The rear of a driverless indoor vehicle rests on two swivel casters. This part joins them to the chassis. 300 a year.

Heights are from the top of the 5 mm base plate, lengths from the line through both swivel axes.
- Swivels 360 mm apart; mounting faces 65 mm up.
- Caster plates 80 mm across the line and 100 mm along it, each with four M8 screws from below at 60 by 80 mm.
- Each caster sweeps a circle of 137 mm and passes through the base plate.
- Upward load 470 N per caster with a central load, up to 1,500 N off centre or in a shock.
- A bulkhead 304 mm wide stands on top, 69 to 72 mm ahead of the line, and is welded on.
- A sensor bracket is screwed to an upright face 84 mm behind the line, by two M4 screws 40 mm apart and 41 mm up.
- It must locate itself on the base plate for welding. The plate can be cut to suit.

Two casters need a flat seat 65 mm up and free room below it. A channel gives both from one sheet: 4 mm S235, laser-cut and bent, 500 mm long, 168 mm wide and 69 mm high. Its legs stand 160 mm apart inside, which leaves 11.5 mm on each side of the swept circle.

The wheel trails its swivel by 25 mm, so a shock of 1,500 N acts up to 53 mm outside the bulkhead's end. That is 80 N m, less than 10 N/mm² in a section this deep. The flat top between the legs is stressed far more. With the wheel trailing toward one leg, that leg takes 1,500 × 105 / 160 = 984 N, 50 mm from the nearer screws: 49 N m. If only the 100 mm along the caster plate carry it, less two 10.5 mm holes, that is 234 N/mm² in the 4 mm sheet. S235 yields at 235 N/mm², so it only just holds, helped by the sheet beside the plate, and the sheet must not be thinner.

Eight 10.5 mm holes take the pilots of M8 weld nuts on top, so the casters can be changed from below. Two 16 mm tabs under the front leg drop into slots in the base plate and place the bridge for welding. The rear leg is the sensor bracket's face, and its M4 threads are cut straight into the 4 mm sheet. A window of 80 by 150 mm between the casters saves nearly 0.4 kg.

CAD program (FreeCAD, mm):

```python
"""Caster bridge. z = 0 is the top of the base plate, x = 0 the line through the swivel axes, and x points to the rear.
CLEARANCE, BASE_TOP, CASTER_H, BRIDGE_TOP and BRACKET_HOLE_Z are heights above the floor."""

import FreeCAD as App
import Part
from FreeCAD import Vector

CLEARANCE = 30
BASE_T = 5
BASE_TOP = CLEARANCE + BASE_T
TAB_W = 16
TAB_SHORT = 0.5
BRIDGE_TABS = (-90, 90)
CASTER_Y = 180
CASTER_H = 100
CASTER_HOLES = [(x, y) for x in (-30, 30) for y in (-40, 40)]
BRIDGE_W = 168
BRIDGE_L = 500
BRIDGE_T = 4
BRIDGE_TOP = CASTER_H + BRIDGE_T
BRACKET_HOLES_Y = 20
BRACKET_HOLE_Z = 76
NUT_HOLE = {4: 5.4, 5: 6.4, 8: 10.5}  # for self-clinching nuts M4 and M5, and the pilot of a DIN 929 weld nut M8
X = Vector(1, 0, 0)
SIDES = (1, -1)  # right and left


def moved(points, dx=0, dy=0):
    return [(x + dx, y + dy) for x, y in points]


def disc(d, z0, z1, points=((0, 0),)):
    return [Part.makeCylinder(d / 2, z1 - z0, Vector(x, y, z0)) for x, y in points]


def block(w, h, z0, z1, points=((0, 0),)):
    return [Part.makeBox(w, h, z1 - z0, Vector(x - w / 2, y - h / 2, z0)) for x, y in points]


def folded(w, length, h, t):
    """A channel of sheet bent at right angles, open at the bottom; the inside radius is one thickness."""
    shells = []
    for width, height, r in ((w, h, 2 * t), (w - 2 * t, h - t, t)):
        box = block(width, length, 0, height)[0]
        bends = [e for e in box.Edges if e.CenterOfMass.z > height - 0.01 and abs(e.CenterOfMass.y) < 0.01]
        shells.append(box.makeFillet(r, bends))
    outside, inside = shells
    return outside.cut(inside)


BRIDGE_LEG = (BRIDGE_W - BRIDGE_T) / 2


def bridge_channel(length):
    """A channel that stands on z = 0, with its tabs under the leg toward -x, the front one."""
    top = BRIDGE_TOP - BASE_TOP
    channel = folded(BRIDGE_W, length, top, BRIDGE_T)
    tabs = block(BRIDGE_T, TAB_W, TAB_SHORT - BASE_T, 0, [(-BRIDGE_LEG, y) for y in BRIDGE_TABS])
    channel = channel.multiFuse(tabs).removeSplitter()

    window = block(80, 150, 0, top)[0]
    corners = [e for e in window.Edges if e.BoundBox.XLength < 0.01 and e.BoundBox.YLength < 0.01]
    channel = channel.cut(window.makeFillet(20, corners))

    depth = 12
    for s in SIDES:
        start = Vector(BRIDGE_LEG - depth / 2, s * BRACKET_HOLES_Y, BRACKET_HOLE_Z - BASE_TOP)
        channel = channel.cut(Part.makeCylinder(4 / 2, depth, start, X))
    return channel


bridge = bridge_channel(BRIDGE_L)
for hole in disc(NUT_HOLE[8], 0, BRIDGE_TOP - BASE_TOP, [p for s in SIDES for p in moved(CASTER_HOLES, 0, s * CASTER_Y)]):
    bridge = bridge.cut(hole)

result = bridge
Part.show(result)
```
